At the top of a robot's torso, one part bridges the two side plates and carries the neck. Its datum is the neck's turning axis at the foot of the neck actuator, with y to the rear. The side plates' inner faces are 95 mm left and right; each sends in two M4 screws 5 mm below the datum, at y −52 and +32. The actuator is 52 mm across and is held from below by four M3 screws at ±14 mm; four 2.5 mm cables come up to it: three run on through its 10 mm bore, and its own enters its foot 6.5 mm off the axis. A trim collar is drawn down by M4 screws at x ±52, y +74, and a rubber sleeve 156 mm wide is bonded on top, its rear edge at y +81. The shoulder drives leave 24 mm free below the datum. The head turns with up to 8 N m. 200 are made yearly.

The side plates' screws enter end-on, and that sets the thickness: an M4 thread in a 10 mm edge keeps 3 mm of metal above and below. Sheet would be too thin for this, so I mill a 10 mm plate of 6061-T6, tumble it and anodise it. It leaves 14 mm above the shoulder drives for screw heads and fingers.

It is 190 mm long, to fit exactly between the side plates, with 13 mm deep threads in each end. At the rear it runs out to y +84, far enough to carry the collar's two screws and the sleeve's rear edge. In front it stops at y −62, and the sleeve's front edge overhangs.

A 16 mm hole on the axis passes all four cables, and leaves the three in the middle room to twist. The actuator's screws go through from below, so neck and head can be built on this plate at the bench.

The part in FreeCAD (millimetres):

```python
"""Neck plate. The origin is on the floor under the robot, z up; the neck's axis at the actuator's foot is at (0, 10, 1432)."""

import math
import FreeCAD as App
import Part
from FreeCAD import Vector

PITCH_X = 140
NECK_Y = 10
RING_DEPTH = 31 + 4  # From a module's output face to the face that it is mounted by.

CLEAR = {2: 2.4, 2.5: 2.9, 3: 3.4, 4: 4.5, 5: 5.5, 6: 6.6, 8: 9, 10: 11}
SIDE_X = PITCH_X - RING_DEPTH
NECK_PLATE_Z = 1432
COLLAR_SCREWS = [(x, 84) for x in (-52, 52)]


def grid(us, vs):
    return [(u, v) for u in us for v in vs]


def both(size):
    return (-size, size)


def outline(corners, z):
    """A flat face at height z through corners (x, y, radius)."""
    points, stops, edges = [Vector(x, y, z) for x, y, r in corners], [], []
    for k, p in enumerate(points):
        r = corners[k][2]
        a = (points[k - 1] - p).normalize()
        b = (points[(k + 1) % len(points)] - p).normalize()
        half = a.getAngle(b) / 2
        middle = (a + b).normalize()
        stops.append((p + a * (r / math.tan(half)), p + middle * (r / math.sin(half) - r), p + b * (r / math.tan(half))))
    for k, (first, middle, last) in enumerate(stops):
        edges.append(Part.LineSegment(stops[k - 1][2], first).toShape())
        edges.append(Part.Arc(first, middle, last).toShape())
    return Part.Face(Part.Wire(edges))


def mirrored(half):
    """The corners of a whole outline, from those on its +x side."""
    return [*half, *((-x, y, r) for x, y, r in reversed(half))]


SIDE_T = 10
NECK_PLATE_T = 10
INNER_X = SIDE_X - SIDE_T
NECK_EDGE = [(y, NECK_PLATE_Z - NECK_PLATE_T / 2) for y in both(42)]
SERVO_BACK = grid(both(14), both(14))


def drill(x, y, d):
    """A round through the plate's thickness."""
    return Part.makeCylinder(d / 2, NECK_PLATE_T + 2, Vector(x, y, NECK_PLATE_Z - NECK_PLATE_T - 1))


corners = mirrored([(35, -52, 40), (INNER_X, -49, 4), (INNER_X, 50, 4), (60, 94, 10)])
piece = outline(corners, NECK_PLATE_Z - NECK_PLATE_T).extrude(Vector(0, 0, NECK_PLATE_T))

holes = [drill(x, y + NECK_Y, CLEAR[3]) for x, y in SERVO_BACK]
holes.append(drill(0, NECK_Y, 16))
holes += [drill(x, y, CLEAR[4]) for x, y in COLLAR_SCREWS]
for y, z in NECK_EDGE:
    holes.append(Part.makeCylinder(4 / 2, 13, Vector(INNER_X, y, z), Vector(-1, 0, 0)))
    holes.append(Part.makeCylinder(4 / 2, 13, Vector(-INNER_X, y, z), Vector(1, 0, 0)))

result = piece.cut(holes)
Part.show(result)
```
